On the carriage of a yarn handler, a toothed rack drives a column sideways, and it needs a support that sets its height and takes its thrust. From the rack's pitch line, the carriage's mid-width and its top: the rack is 180 mm long and 16 high, with its underside 19 up and its back 18 behind the line. It has M5 screw holes at ±46 and ±78 and 4 mm dowel holes at ±62, all 10.5 behind the line, and the carriage has matching threads and dowel holes. The teeth push 990 N lengthwise and 360 N backwards. Pinion tips reach 2 behind the line, a guide block passes 26 behind it, and a moving plate sweeps 38 above the carriage. Two recesses in the carriage's top run under the support: a cable groove 7 wide, and a pocket with a stop pad, from x = -3.6 to 38.6, which ends 22.8 behind the line. The support must close the pocket's rear end; a cover 8 high closes the rest, and its edge lies 2.5 behind the line. We need 40 a year.

The part is a straight step with holes, so it is sawn from 6061 flat bar and milled. Its foot runs from 3 to 24 mm behind the pitch line. That leaves 1 mm to the pinion's tips, 2 mm to the guide block and 0.5 mm to the pocket's cover, and the foot laps the pocket's rear edge by 1.2 mm.

The step lies 19 mm up. Behind it a shoulder, 6 mm high and 6 thick, backs the rack over its whole length and takes the 360 N. The top ends at 25 mm, well under the moving plate.

The rack's screws pass through 5.5 mm holes into the carriage, so the seat is clamped between the two and needs no threads. Two 4 mm dowels pass through as well. Even without friction they would carry 990 / (2 × 12.6) = 39 MPa in shear. Step and dowel holes are cut in one set-up, which keeps the rack parallel to its pins.

The model, in FreeCAD:

```python
"""Rack seat. Origin: on the carriage, under the rack's pitch line. The shoulder takes the rack's back."""

import FreeCAD as App
import Part
from FreeCAD import Vector

CLEARANCE = {3: 3.4, 4: 4.5, 5: 5.5, 6: 6.6, 8: 9.0}
LEAD_IN = 0.5
MODULE = 2
RACK_W = 20
RACK_HOLE_Y = -10.5  # behind the pitch line
CARRIAGE_W = 180
CARRIAGE_TOP = 62
BAR_TOP = 87
SHIFT_RACK_Z = 81
SHIFT_RACK_SCREWS, SHIFT_RACK_DOWELS = (-78, -46, 46, 78), (-62, 62)
SEAT_Y = (-24, -3)  # the rack's seat, from the pitch line


def drilled(shape, places, d, depth):
    return shape.cut([Part.makeCylinder(d / 2, depth, p - Vector(0, 0, depth)) for p in places])


def coned(shape, places, d, wide):
    h = (wide - d) / 2
    return shape.cut([Part.makeCone(d / 2, wide / 2, h, p - Vector(0, 0, h)) for p in places])


def fitted_bore(shape, places, d, depth):
    """A reamed or bored hole with its lead-in."""
    shape = drilled(shape, places, d, depth)
    return coned(shape, places, d, d + 2 * LEAD_IN)


step, back = SHIFT_RACK_Z - CARRIAGE_TOP, MODULE - RACK_W
profile = [
    (SEAT_Y[0], 0),
    (SEAT_Y[1], 0),
    (SEAT_Y[1], step),
    (back, step),
    (back, BAR_TOP - CARRIAGE_TOP),
    (SEAT_Y[0], BAR_TOP - CARRIAGE_TOP),
]  # in (y, z)
points = [Vector(-CARRIAGE_W / 2, y, z) for y, z in profile]
p = Part.Face(Part.makePolygon(points + points[:1])).extrude(Vector(CARRIAGE_W, 0, 0))
p = drilled(p, [Vector(x, RACK_HOLE_Y, step) for x in SHIFT_RACK_SCREWS], CLEARANCE[5], step)
p = fitted_bore(p, [Vector(x, RACK_HOLE_Y, step) for x in SHIFT_RACK_DOWELS], 4, step)

result = p
Part.show(result)
```
